Visitors see and touch the forearm of this reception humanoid, so its frame needs a soft, skin-like cover from just below the elbow to the wrist, 80 a year for left and right arms. Below the elbow axis, the frame has a round seat of 55.7 mm from 105 to 112 mm, round which a two-part ring, from 104 to 112 mm, closes to a bore of 58.6 mm; from there the frame and its covers taper without any undercut to an oval of about 34 × 47 mm at 234 mm, and at 237 mm the hand's cover meets this one edge to edge over a collar of about 35 × 48 mm. The cover turns with the frame and does not bend at the wrist, but it is wiped clean often and must go on from the hand's end, over the palm and fingers, which are already fitted and measure up to about 260 mm round at the thumb.

Soft to the touch, washable and able to stretch over the hand and the seat: that asks for silicone. The wrist end is about 135 mm round inside, so it stretches to almost twice its girth on its way past the thumb; the grade must be a soft one that reaches four times its length before it breaks. The shape is a plain sleeve, 133 mm long, so it is pressed between a one-piece cavity and a core. Since it only tapers toward the wrist, both draw off in one direction and there is no seam along the arm.

The wall is 1.8 mm throughout. In the 1.45 mm between seat and ring it is squeezed by a fifth, which grips it all round without cutting in. At that end the bore is 55.4 mm, so it stretches a little over the 55.7 mm seat and stays put while the ring is closed.

The sleeve ends square at 237 mm. There the edge, 0.4 mm a side smaller than the collar, stretches over it and is bonded to the hand's cover with silicone adhesive, so the two become one glove. Its section is the same on both sides of the middle to within 0.3 mm, so one mould serves left and right arms.

CAD program (CadQuery, mm):

```python
"""Forearm skin."""

import math
import cadquery as cq

FAR = 400  # reach of a cutting body
FOREARM = 250
HAND_SKIN, WRIST_SEAM = 1.8, 13
SLEEVE = [(-104, -29.5, 29.5, -29.5, 29.5, 2, 2), (-130, -28.5, 28.5, -29.5, 29.5, 2, 2), (-170, -24, 24, -28, 28, 2.2, 2.2), (-210, -20, 20, -25.5, 25.5, 2.4, 2.4),
          (-245, -18.5, 18.5, -25.5, 25.5, 2.6, 2.6), (-263, -20, 17, -29, 28, 2.6, 2.6), (-285, -21, 15, -36, 36, 2.9, 2.9), (-315, -16, 13.5, -40, 40, 3.2, 3.2),
          (-336, -14, 13, -40, 39, 3.2, 3.2), (-348, -11, 10, -38, 31, 3, 2.6), (-355, -6, 5, -31, 18, 2.4, 2.2)]


def eased(rows, step=14):
    """Rows at even steps, on curves that pass through the given ones and never overshoot them."""
    spans = [math.hypot(b[0] - a[0], max(abs(v - u) for u, v in zip(a[1:], b[1:]))) for a, b in zip(rows, rows[1:])]
    rates = [[(v - u) / h for u, v in zip(a, b)] for a, b, h in zip(rows, rows[1:], spans)]
    slopes = [rates[0], *([2 * p * q / (p + q) if p * q > 0 else 0 for p, q in zip(a, b)] for a, b in zip(rates, rates[1:])), rates[-1]]
    count, out = max(round(sum(spans) / step), 6), []
    for i in range(count + 1):
        s, k = i * sum(spans) / count, 0
        while k < len(spans) - 1 and s > spans[k]:
            s, k = s - spans[k], k + 1
        t, h = s / spans[k], spans[k]
        out.append([(1 + 2 * t) * (1 - t) ** 2 * a + t * (1 - t) ** 2 * h * p + t * t * (3 - 2 * t) * b + t * t * (t - 1) * h * q
                    for a, b, p, q in zip(rows[k], rows[k + 1], slopes[k], slopes[k + 1])])
    return out


def oval(z, x0, x1, y0, y1, front=2, back=2, count=24, start=3):
    """Points round one row: fullness 2 is an ellipse, less is keeled, more is squarer."""
    points = []
    for k in range(count):
        a = 2 * math.pi * (k + start) / count
        c, s = math.cos(a), math.sin(a)
        n = back if s > 0 else front
        r = (abs(c) ** n + abs(s) ** n) ** (-1 / n)
        points.append(cq.Vector((x0 + x1) / 2 + (x1 - x0) / 2 * c * r, (y0 + y1) / 2 + (y1 - y0) / 2 * s * r, z))
    return points


def sunk(grid, depth, most=2.2):
    """Level sections, each point moved in so that the new surface lies `depth` under the old."""
    if not depth:
        return grid
    out = []
    for k, ring in enumerate(grid):
        below, above, moved = grid[max(k - 1, 0)], grid[min(k + 1, len(grid) - 1)], []
        for i, p in enumerate(ring):
            normal = (ring[(i + 1) % len(ring)] - ring[i - 1]).cross(above[i] - below[i]).normalized()
            level = cq.Vector(normal.x, normal.y, 0)
            moved.append(p - level.normalized() * (depth * min(1 / level.Length, most)))
        out.append(moved)
    return out


def lofted(grid):
    """A smooth solid through rings of points."""
    def section(ring):
        return cq.Wire.assembleEdges([cq.Edge.makeSpline(ring, periodic=True, parameters=list(range(len(ring) + 1)))])
    return cq.Solid.makeLoft([section(ring) for ring in grid])


def glove(depth=0):
    """Forearm and palm as left ones."""
    grid = sunk([oval(*row) for row in eased(SLEEVE[::-1], 12)], depth)
    return lofted(grid[math.ceil(depth / 2):])


hand = cq.Workplane("XY").workplane(offset=WRIST_SEAM - FOREARM).rect(2 * FAR, 2 * FAR).extrude(-FAR)
skin = cq.Workplane(obj=glove()).cut(hand).cut(cq.Workplane(obj=glove(HAND_SKIN)))

result = skin
```
